Design the gear on the servo shaft of a robot joint. A robot has six, so we need 1,200 a year.

Measured from the motor's flange face, the 14 mm shaft ends at 30 mm and carries a key 5 mm wide from 8 to 28 mm. The motor's bearings and encoder can't take a press force. The motor is fitted from outside with the gear already on it, through a 28 mm hole in a plate that fills the first 10 mm.

The mating wheel has 71 teeth, module 0.8, profile shift -0.5, and runs from 23 to 30 mm at 40.4 mm centres. The ratio is 71 to 30 and mesh backlash 0.07 mm, half from each gear. Peak torque is 2.5 N m, reversing, at up to 3,300 rpm in grease. Teeth can't be ground after hardening here.

The hole limits the diameter and the keyed shaft eats into it from inside. With 30 teeth and a shift of +0.5 the tip is 26.4 mm across, 0.8 mm clear of the hole all round. The shift also lifts the tooth roots, which leaves 1.8 mm of steel at the keyway's corners instead of 1.4.

The blank is turned and broached, then hobbed in 31CrMoV9 and nitrided, which hardens the flanks without a quench that would move them. Teeth are thinned by 0.035 mm.

Since nothing may be pressed on, the bore is ground to 14.03 mm, a gap for retaining compound. The key carries the torque.

The gear is 14 mm wide although the wheel needs only 7. The rest lengthens the bond and gives the key 12 mm of engagement. Its teeth run the full width, so there is no hub to turn.

The model, in FreeCAD:

```python
"""Motor pinion. The motor's flange face lies at z = -56, and its shaft points up."""

import math
import FreeCAD as App
import Part
from FreeCAD import Vector


class Gear:
    """Involute teeth of 20 degrees between two heights, thinned by their share of the mesh's backlash."""

    def __init__(self, module, teeth, shift, low, high, backlash):
        self.module = module
        self.teeth = teeth
        self.shift = shift
        self.low = low
        self.high = high
        self.backlash = backlash

    @property
    def tip(self):
        return self.module * (self.teeth / 2 + 1 + self.shift)


def polar(r, angle):
    return r * math.cos(math.radians(angle)), r * math.sin(math.radians(angle))


BOND = 0.03  # on the bore of a wheel that retaining compound keeps on its shaft
FIRST_BACKLASH = 0.035
MOTOR_PINION = Gear(0.8, 30, 0.5, -40, -26, FIRST_BACKLASH)
SERVO_400_SHAFT = 14
SERVO_400_KEY = 5


def turn(profile):
    """Revolves a profile (r, z) about the z axis."""
    points = [Vector(r, 0, z) for r, z in profile]
    face = Part.Face(Part.makePolygon(points + points[:1]))
    return face.revolve(Vector(0, 0, 0), Vector(0, 0, 1), 360)


def half_gap(module, teeth, shift, r, backlash):
    """Half the angle of the gap between two involute teeth at the radius r, in degrees."""
    involute = lambda a: math.tan(a) - a
    pressure = math.radians(20)
    base = module * teeth / 2 * math.cos(pressure)
    return math.degrees((math.pi / 2 - 2 * shift * math.tan(pressure) + backlash / module) / teeth - involute(pressure) + involute(math.acos(min(base / r, 1))))


def toothed(gear):
    """The section of a spur gear with a tooth on +x."""
    root = gear.tip - 2.25 * gear.module
    start = max(root + 0.3 * gear.module, gear.module * gear.teeth / 2 * math.cos(math.radians(20)))
    radii = [start + height * (gear.tip - start) for height in (1, 0.5, 0)]
    flank = [(r, half_gap(gear.module, gear.teeth, gear.shift, r, gear.backlash)) for r in radii]
    step, edges = 360 / gear.teeth, []
    for k in range(gear.teeth):
        gap = (k + 0.5) * step
        down, up = [polar(r, gap - a) for r, a in flank], [polar(r, gap + a) for r, a in flank[::-1]]
        points = [*down, polar(root, gap), *up, polar(gear.tip, gap + step / 2), polar(gear.tip, gap + step - flank[0][1])]
        points = [Vector(x, y, gear.low) for x, y in points]
        edges += [Part.Arc(*points[i:i + 3]).toShape() for i in range(0, len(points) - 1, 2)]
    return Part.Face(Part.Wire(edges))


def keyway_reach(bore, width):
    """From the axis to the floor of a hub's keyway, DIN 6885."""
    return bore / 2 + {3: 1.4, 4: 1.8, 5: 2.3}[width]


def bore_profile(gear, bore, chamfer):
    r = bore / 2
    return [
        (0, gear.low),
        (r + chamfer, gear.low),
        (r, gear.low + chamfer),
        (r, gear.high - chamfer),
        (r + chamfer, gear.high),
        (0, gear.high),
    ]


gear = MOTOR_PINION
bore = SERVO_400_SHAFT + BOND
key = SERVO_400_KEY

wheel = toothed(gear).extrude(Vector(0, 0, gear.high - gear.low))
wheel = wheel.cut(turn(bore_profile(gear, bore, 0.3)))
keyway = Part.makeBox(keyway_reach(bore, key), key, 200, Vector(0, -key / 2, -100))
wheel = wheel.cut(keyway)

result = wheel
Part.show(result)
```
